Please design the plate that joins a gearmotor to a worm gearbox in a robot's flipper drive. It also holds the worm's rear bearing in place. 80 a year, indoors of the hull.

Datum: the gearbox face, on the worm's axis; z toward the motor.
- Gearbox: M4 threads at (±20, ±16); two 3 mm pins at (±20, 0), standing out 5. Its face reaches from x −25 to 27, and the hull floor, on which the gearbox stands, lies 19.5 below the axis, but 23.9 under the gearhead.
- Bearing: a shim ring, 27 × 31.8, lies against the plate at z 0.
- Gearhead: 42 across, pilot 28 and 2.5 high, four M4 threads on a 35 circle at 45°. Its 12 mm shaft is 25 long, with a 15 mm shoulder, and needs 14 mm inside the worm, whose end lies at z −1.

The worm pushes on the shim with 2.7 kN. The gearhead's torque is about 5 N m.

Thrust, torque and alignment all pass through this plate. I mill it from 6061-T6, 50 × 38.4 × 10 mm, from both sides. The thickness leaves 14 mm of the gearhead's shaft inside the worm. The height of 38.4 mm keeps the lower edge 0.3 mm clear of the hull floor. At 39 mm it would lie right on the floor, and a plate milled slightly over size would hold the gearbox off it.

The shim lies right across the gearhead's screws. Their heads are therefore countersunk from the gearbox side; a standing head would hold the bearing off. The bore is 24.5 mm, so the whole ring of the shim has metal behind it but for those heads. 2.7 kN on the remaining 160 mm² is 17 MPa.

The pilot recess is 3 mm deep for a 2.5 mm pilot, so the flange faces meet first.

One pin has a close hole. The other has a slot of 4 × 3.05 mm, because two round holes would bind when the pins' spacing varies. The torque loads the pins across that slot, with 5 N m / 40 mm = 125 N each.

The model, in CadQuery:

```python
"""Motor flange. Between housing (z = 0) and gearhead: pilot 28, four M4 on 35. It also holds the worm's rear bearing."""

import cadquery as cq

BELLY_Z = -68
FLOOR_T = 6
FLOOR_Z = BELLY_Z + FLOOR_T
DOWEL_SLOT, DOWEL_DEPTH = (4, 3.05), 6  # for the second pin
MODULE = 2
WHEEL_TEETH = 30
WORM_D = 25
WHEEL_R = WHEEL_TEETH * MODULE / 2
WORM_Z = -(WHEEL_R + WORM_D / 2)
BOX_FROM = -25
ADAPTER_T, ADAPTER_SCREW = 10, (20, 16)
ADAPTER_GAP = 0.3  # to the hull floor, so that only the gearbox stands on it
FLIPPER_PILOT = 28
FLIPPER_PCD = 35
METRIC = {3: (0.5, 3.4, 2.5, 5.5), 4: (0.7, 4.5, 3, 7), 5: (0.8, 5.5, 4, 8.5), 6: (1, 6.6, 5, 10), 8: (1.25, 9, 6, 13), 10: (1.5, 11, 8, 16), 12: (1.75, 13.5, 10, 18)}

flange = (
    cq.Workplane("XY")
    .box(-2 * BOX_FROM, 2 * (WORM_Z - FLOOR_Z - ADAPTER_GAP), ADAPTER_T, centered=(True, True, False))
    .edges("|Z")
    .fillet(3)
)

# pilot bore with a lead-in
flange = flange.faces(">Z").workplane().cboreHole(24.5, FLIPPER_PILOT, 3)
flange = flange.faces(">Z").edges("%CIRCLE").edges(cq.selectors.RadiusNthSelector(-1)).chamfer(0.5)

# clearance holes for ISO 10642 screws
flange = (
    flange.faces("<Z")
    .workplane()
    .polarArray(FLIPPER_PCD / 2, 45, 360, 4)
    .cskHole(METRIC[4][1], 2 * 1.12 * 4, 90)
)

flange = (
    flange.faces(">Z")
    .workplane()
    .rarray(2 * ADAPTER_SCREW[0], 2 * ADAPTER_SCREW[1], 2, 2)
    .hole(METRIC[4][1])
)

# dowel hole and slot
dowels = (
    cq.Workplane("XY")
    .pushPoints([(-ADAPTER_SCREW[0], 0)])
    .circle(3 / 2)
    .extrude(DOWEL_DEPTH)
    .pushPoints([(ADAPTER_SCREW[0], 0)])
    .slot2D(*DOWEL_SLOT)
    .extrude(DOWEL_DEPTH)
)

result = flange.cut(dowels)
```
